A welding positioner's slewing reducer hangs inside a steel drum. This piece joins the two.

Datum: slewing axis; level 0 is the top of the drum's ring. Angles anticlockwise from above.
- Drum ring: 715 mm outside, 484 inside; twelve M16 threads on a 560 circle, first at 9°.
- Reducer: its 440 mm flange meets level 0 from below. Its 379.94 mm body stands 18 mm higher. Sixteen M12 screws on a 410 circle, first at 11.25°, rise 16 mm past the flange.
- Stop post: 100 mm foot, four M12 on a 78 circle, centred 245 mm out at 264°. It takes about 36 kN sideways: the dog that meets it comes to rest leaning 40°, so the 7 kN m torque has a lever of only 193 mm.
- Two switches at 110° and 290°, each with M4 screws at radii 211 and 229. They sense 5 mm above their feet; the flag passes at level 35. Their 3.5 mm leads go down into the drum.
- Turntable: 290 mm across, turning above the reducer. Its zero dot stands at 180° when the axis is at zero; this plate bears the fixed dot beside it.
- Loads: 22 kN down, 4.9 kN m tilt, 7 kN m torque.
- 150 a year.

The switches settle the thickness: the flag at 35 less 5 leaves a 30 mm plate. A 610 mm disc covers the M16 circle. It is flame-cut from S235, then faced on both sides and bored, because the reducer needs a flat seat and a true 380 mm bore.

The reducer's screws come from below into blind threads 19 mm deep; about 6.6 mm of steel stays closed above the drillings. At full torque each carries 7,000 / 0.205 / 16 = 2.1 kN sideways. The post's four threads go right through, for full depth under its side load. The post stands midway between two M16 heads, at 249° and 279°.

Each lead has a 10 mm hole at radius 231. That falls in the 22 mm gap between the reducer's flange and the drum ring, so the lead drops straight through. The upper outside edge is broken 0.5 mm for hands.

CAD program (CadQuery, mm):

```python
"""Reducer plate."""

import math
import cadquery as cq

LEAD_IN = 0.5
EDGE_BREAK = 0.5
ZERO_MARK_D, ZERO_MARK_DEPTH = 3, 1.5  # a pair of drilled dots, one on each link, is in line at an axis's zero
PITCH = {4: 0.7, 12: 1.75}
CLEARANCE = {16: 17.5}
SWAP_GEAR_BODY = 380
SWAP_GEAR_FLANGE = 25
SWAP_GEAR_CASE = (16, 410, 12, 140)  # count, circle, screw, length
SWAP_GEAR_FACE = 165
PLATE_D, PLATE_T, PLATE_CIRCLE = 610, 30, 560
MOTOR_FLANGE_SINK = 16
SWITCH_HEIGHT = 10
SWITCH_SCREWS = [(211, 0), (229, 0)]
SWITCH_ANGLES = (110, 290)
SWITCH_LEAD_AT = (224, 56)
SWITCH_LEAD_HOLE = 10
SWAP_DOG_DIRECTION = 84
SWAP_POST_RADIUS = 245
SWAP_POST_CIRCLE = 78


def polar(radius, angle, about=(0, 0)):
    return about[0] + radius * math.cos(math.radians(angle)), about[1] + radius * math.sin(math.radians(angle))


def circle_of(count, d, start=0.0, about=(0, 0)):
    return [polar(d / 2, start + 360 * k / count, about) for k in range(count)]


def swung(spot, angle):
    """A spot turned about the plate's centre."""
    return polar(math.hypot(*spot), angle + math.degrees(math.atan2(spot[1], spot[0])))


def rods(d, start, end, spots):
    return cq.Workplane("XY", origin=(0, 0, start)).pushPoints(spots).circle(d / 2).extrude(end - start)


def thread_depth(d, grip, length):
    return math.ceil(length - grip + 1.5 * PITCH[d])


def tapped_holes(d, depth, mouth, way, spots):
    """Blind holes are drilled two and a half pitches past the thread."""
    thread = rods(d, mouth, mouth + way * depth, spots)
    drill = rods(round(d - PITCH[d], 1), mouth, mouth + way * (depth + 2.5 * PITCH[d]), spots)
    return thread.union(drill)


case_count, case_circle, case_screw, case_length = SWAP_GEAR_CASE
case_grip = SWAP_GEAR_FACE - MOTOR_FLANGE_SINK - SWAP_GEAR_FLANGE
case_spots = circle_of(case_count, case_circle, 180 / case_count)
post_at = polar(-SWAP_POST_RADIUS, SWAP_DOG_DIRECTION)
post_spots = circle_of(4, SWAP_POST_CIRCLE, 45 + SWAP_DOG_DIRECTION, post_at)
switch_spots = [swung(spot, angle) for angle in SWITCH_ANGLES for spot in SWITCH_SCREWS]
switch_leads = [swung(SWITCH_LEAD_AT, angle) for angle in SWITCH_ANGLES]

zero_mark = (
    cq.Workplane("XZ", origin=(-SWAP_GEAR_BODY / 2 - 5, 0, PLATE_T))
    .polyline([
        (0, 1),
        (ZERO_MARK_D / 2, 1),
        (ZERO_MARK_D / 2, -ZERO_MARK_DEPTH),
        (0, -ZERO_MARK_DEPTH - 0.3 * ZERO_MARK_D),
    ])
    .close()
    .revolve(360, (0, 0), (0, 1))
)

plate = (
    cq.Workplane("XY")
    .circle(PLATE_D / 2)
    .circle(SWAP_GEAR_BODY / 2)
    .extrude(PLATE_T)
    .faces(">Z").edges(cq.selectors.RadiusNthSelector(1)).chamfer(EDGE_BREAK)
    .faces("<Z").edges(cq.selectors.RadiusNthSelector(0)).chamfer(LEAD_IN)
    .cut(rods(CLEARANCE[16], 0, PLATE_T, circle_of(12, PLATE_CIRCLE, 9)))
    .cut(tapped_holes(case_screw, thread_depth(case_screw, case_grip, case_length), 0, 1, case_spots))
    .cut(rods(12, 0, PLATE_T, post_spots))
    .cut(rods(SWITCH_LEAD_HOLE, 0, PLATE_T, switch_leads))
    .cut(tapped_holes(4, thread_depth(4, SWITCH_HEIGHT, 16), PLATE_T, -1, switch_spots))
    .cut(zero_mark)
)

result = plate
```
